Behind the right wheel the fender opens straight into the body, and the tyre throws water at the electronics. Close that opening.

Distances: out from the centreline, y rearward from the axle, z up from the floor.
- Fender: inside is an arch about y −4, z 162, radius 158.6 at 225 out and 156 at 247 out. Toward its rear foot it runs out into the body's side, and at the rim there it starts only some 244 out.
- Tyre: 275 across, on an axle at z 137.5, inner face 240 out.
- Lower covers: outer face 222 to 223 out from y −50 to 138; ahead of that the front one draws in, to 209 out at y −150. At the axle their top edge is at z 200 on the rear side and z 213 on the front side, and it rises 5° rearward. Water must land outside them.
- The shell's lower rim follows a plane through z 217 at y 0, rising 5° rearward.

The axle must stay free below z 155. Spray and grit are the only loads. 100 a year for this side.

A wall at 225 out fits between the lower covers at 222 to 223 and the tyre at 240, with 13 mm left to the rubber. It is 2 mm thick, since it only stops spray.

Its edge needs something to glue to, so a flange 20 mm wide follows the fender's arch. At the rear foot the fender leaves only some 3 mm of it to glue to, so the hollow behind it there is filled with sealant. The flange does reach over the tyre, but some 40 mm above its tread at the top, and 25 mm clear of it at the rear foot.

Below the shell's rim the wall goes on as an apron, down to z 192 at the axle. That laps 8 mm over the rear cover's top edge with 2 to 3 mm between them, so water drips outside, and the axle stays clear. Ahead of the axle a small ledge runs in over the front cover's edge. It doesn't lap that edge, though: if the apron began only at y −75, a slit 2.5 mm high would stay open to the spray from there to y −150. So the apron runs on forward to y −145 at its full depth and laps the front cover's edge by 21 mm, with 2 to 14 mm between them. It stops 4 mm short of the front light strip's end, so the foremost 5 mm of the slit stay open.

Arch, apron and ledge in one piece suit sintered PA12. It is hidden, so it is dyed and not painted.

The part in build123d (millimetres):

```python
"""Well liner right."""

import math
from functools import cache
from build123d import *

TYRE_D = 275
AXLE_Z = TYRE_D / 2
WALL = 3
TAPE = 0.15
WAIST_Z = 215
WAIST_RISE = 5
FENDER_Y = -4
FENDER_Z = 162
FENDER_X = 315
FENDER_TOE = 6
FENDER = [(150, 174), (190, 174), (214, 163), (345, 147)]  # (x, radius)
THIN_T = 2
LINER_X = 225
WAIST_PLANE = Plane((0, 0, WAIST_Z)).rotated((WAIST_RISE, 0, 0))


def height(plane, y):
    return plane.origin.Z - (y - plane.origin.Y) * plane.z_dir.Y / plane.z_dir.Z


def block(x0, x1, y0, y1, z0, z1, mode=Mode.ADD):
    with Locations((x0, y0, z0)):
        Box(x1 - x0, y1 - y0, z1 - z0, align=Align.MIN, mode=mode)


def across(points, x0=-400, x1=400, radius=0):
    """A side-view outline (y, z), drawn across the robot."""
    with BuildPart() as p:
        with BuildSketch(Plane.YZ.offset(x0)) as s:
            Polygon(*points, align=None)
            if radius:
                fillet(s.vertices(), radius)
        extrude(amount=x1 - x0, dir=(1, 0, 0))
    return p.part


@cache
def fender_hull(out=0):
    """The left fender as a full drum: its root flares into the nose, its lip toes in and has 3 degrees of draft."""
    lip = Plane((FENDER_X, 0, AXLE_Z), z_dir=(1, -math.tan(math.radians(FENDER_TOE)), math.tan(math.radians(3))))
    with BuildPart() as p:
        with BuildSketch(Plane((0, FENDER_Y, FENDER_Z), (1, 0, 0), (0, 1, 0))) as s:
            Polygon((FENDER[0][0], 0), (FENDER[-1][0], 0), *[(x, r + out) for x, r in FENDER[::-1]], align=None)
            fillet(s.vertices().sort_by_distance(FENDER[2])[0], 60)
        revolve(axis=Axis((0, FENDER_Y, FENDER_Z), (1, 0, 0)))
        split(bisect_by=lip.offset(out), keep=Keep.BOTTOM)
        fillet(p.faces().sort_by(Axis.X)[-1].edges(), 6 + out)
    return p.part


def make_well_liner_left():
    """Bonded in the fender: shuts the wheel well, and its apron sheds the spray outside the lower covers"""
    inside = -WALL - TAPE
    with BuildPart() as p:
        block(LINER_X, LINER_X + 22, -180, 180, 180, 340)
        add(across([(y, height(WAIST_PLANE, y) + z) for y, z in ((-180, 0), (-60, 0), (-60, 2.5), (-180, 2.5))], 204, LINER_X + 1))
        add(fender_hull(inside), mode=Mode.INTERSECT)
        with BuildPart(mode=Mode.SUBTRACT):
            block(LINER_X + THIN_T, 260, -180, 180, 180, 340)
            add(fender_hull(inside - THIN_T), mode=Mode.INTERSECT)
        split(bisect_by=WAIST_PLANE.offset(0.5))
        add(across([(y, height(WAIST_PLANE, y) + z) for y, z in ((-145, 4), (-145, -23), (138, -23), (138, 4))], LINER_X, LINER_X + THIN_T))
    return p.part


piece = make_well_liner_left()

with BuildPart() as p:
    add(piece.mirror(Plane.YZ))

result = p.part
```
